At each end of a mobile robot's frame a gap is open between the top rail and the bumper, and a light cover must keep fingers and carpet fluff away from the electrics behind it. Taking the frame's top as datum, the rail's upright leg hangs down to 25 mm, with four 4.1 mm holes 15 mm down, at 88.9 and 241.3 mm either side of the middle; its flat leg's underside is 3 mm down, and the bumper's top edge 76 mm down. The cover goes behind the upright leg, between corner posts 634 mm apart; it carries no load but gets knocked, and two are needed a year.

Nothing loads this cover, so it can be light, and it should survive a knock without staying bent. White ABS sheet, 2 mm thick, does both. Cut flat on a router, it needs no tool of its own for two pieces; a laser would melt the edges and give off poisonous fumes, hydrogen cyanide among them.

It is 632 mm long, 1 mm clear of each post. Its top edge lies 4 mm below the datum, just under the rail's flat leg. Its lower edge is at 82 mm, so it ends 6 mm below the bumper's top and leaves no open slot to look or reach through.

Four 4.1 mm holes match the rail's and take 4 mm rivets. The corners are rounded to 2 mm.

The part in FreeCAD (millimetres):

```python
"""End panel: x runs along the rail from its middle, y up from the floor; the frame's top, the brief's datum, is at y = 254."""

import FreeCAD as App
import Part
from FreeCAD import Vector

INCH = 25.4
RIVET_HOLE = {2.5: 2.6, 4: 4.1, 5: 5.1}
SHEET = 2
FRAME_W = 700
FRAME_TOP = 254
GAUGE = 15
RAIL_PITCH = INCH
PANEL_LOW, PANEL_HIGH, PANEL_INSET = 172, 250, 34
END_RIVETS = [k * RAIL_PITCH for k in (-9.5, -3.5, 3.5, 9.5)]
RAIL_BOLT_Z = FRAME_TOP - GAUGE


length = FRAME_W
rivets = END_RIVETS

panel = Part.makeBox(length - 2 * PANEL_INSET, PANEL_HIGH - PANEL_LOW, SHEET,
                     Vector(PANEL_INSET - length / 2, PANEL_LOW, 0))
corners = [e for e in panel.Edges if e.BoundBox.ZLength > SHEET / 2]
panel = panel.makeFillet(2, corners)

holes = [Part.makeCylinder(RIVET_HOLE[4] / 2, SHEET, Vector(x, RAIL_BOLT_Z, 0)) for x in rivets]
panel = panel.cut(holes)

result = panel
Part.show(result)
```
